- First gear of a small toy drive, on the motor's 2 mm knurled steel shaft.
- Mate: acetal wheel, 30 teeth, module 0.5, 20° pressure angle, profile shift -0.3, 2 mm wide, 10 mm from the shaft. The reduction is 3:1.
- The pinion is on the shaft before the motor is mounted, and must then pass through the 6.21 mm bore that seats the motor's nose.
- Duty: 9,000 rpm, 1 mN·m, both directions, for hours of play; it should be quiet.
- 100,000 a year.

A 3:1 stage against 30 teeth means 10 teeth. So few would be badly undercut, so the profile is shifted by +0.3, which also matches the wheel and keeps the centres at 10 mm.

The bore in the mount sets the tip. The usual addendum of 1 module would give a 6.30 mm gear, and the 0.92 module of the drive's other gears 6.22 mm; neither passes 6.21 mm. Cut back to 0.82 module, the tip circle is 6.12 mm.

The tooth force is only 1 mN·m / 2.5 mm = 0.4 N, so moulded acetal is strong enough, and it is quieter than metal at this speed if it is greased. The wheel is acetal too, and the teeth meet at 2.4 m/s: dry, the pair would squeak and wear, so they must get a dab of plastic-safe grease at assembly. The pinion is 3 mm long and overlaps the 2 mm wheel by 0.5 mm at each side, which forgives its position on the shaft.

It is pressed on: the hole is 1.94 mm, with a small chamfer to start it, and 1.05 mm of material remains under the teeth.

CAD program (CadQuery, mm):

```python
"""Motor pinion. Its tips are cut back, so that it passes the seat of the motor's nose."""

import math
import cadquery as cq

PIN_TIGHT = 1.94
MODULE, SHIFT, BACKLASH = 0.5, 0.3, 0.1
PINION = 10


def polar(r, angle):
    return r * math.cos(math.radians(angle)), r * math.sin(math.radians(angle))


def teeth(count, shift, addendum=0.92):
    """The outline of an involute spur gear of 20 degrees."""
    pitch, pressure = MODULE * count / 2, math.radians(20)
    base, root, tip = pitch * math.cos(pressure), pitch + MODULE * (shift - 1.25), pitch + MODULE * (shift + addendum)
    thick = MODULE * (math.pi / 2 + 2 * shift * math.tan(pressure)) - BACKLASH / 2

    def involute(r):
        a = math.acos(min(base / r, 1))
        return math.tan(a) - a

    def at(r, side, tooth):
        half = math.degrees(thick / (2 * pitch) + involute(pitch) - involute(r))
        return polar(r, tooth * 360 / count + side * half)

    foot = max(base, root)
    middle = (foot + tip) / 2
    outline = cq.Workplane("XY").moveTo(*at(root, -1, 0))
    for k in range(count):
        if k > 0:
            outline = outline.lineTo(*at(root, -1, k))
        if foot > root:
            outline = outline.lineTo(*at(foot, -1, k))
        outline = (
            outline.threePointArc(at(middle, -1, k), at(tip, -1, k))
            .lineTo(*at(tip, 1, k))
            .threePointArc(at(middle, 1, k), at(foot, 1, k))
        )
        if foot > root:
            outline = outline.lineTo(*at(root, 1, k))
    return outline.close()


pinion = (
    teeth(PINION, SHIFT, 0.82)
    .extrude(3)
    .faces(">Z")
    .workplane(origin=(0, 0, 0))
    .hole(PIN_TIGHT)
    .faces("<Z")
    .edges(cq.selectors.NearestToPointSelector((0, 0, 0)))
    .chamfer(0.2)
)

result = pinion
```
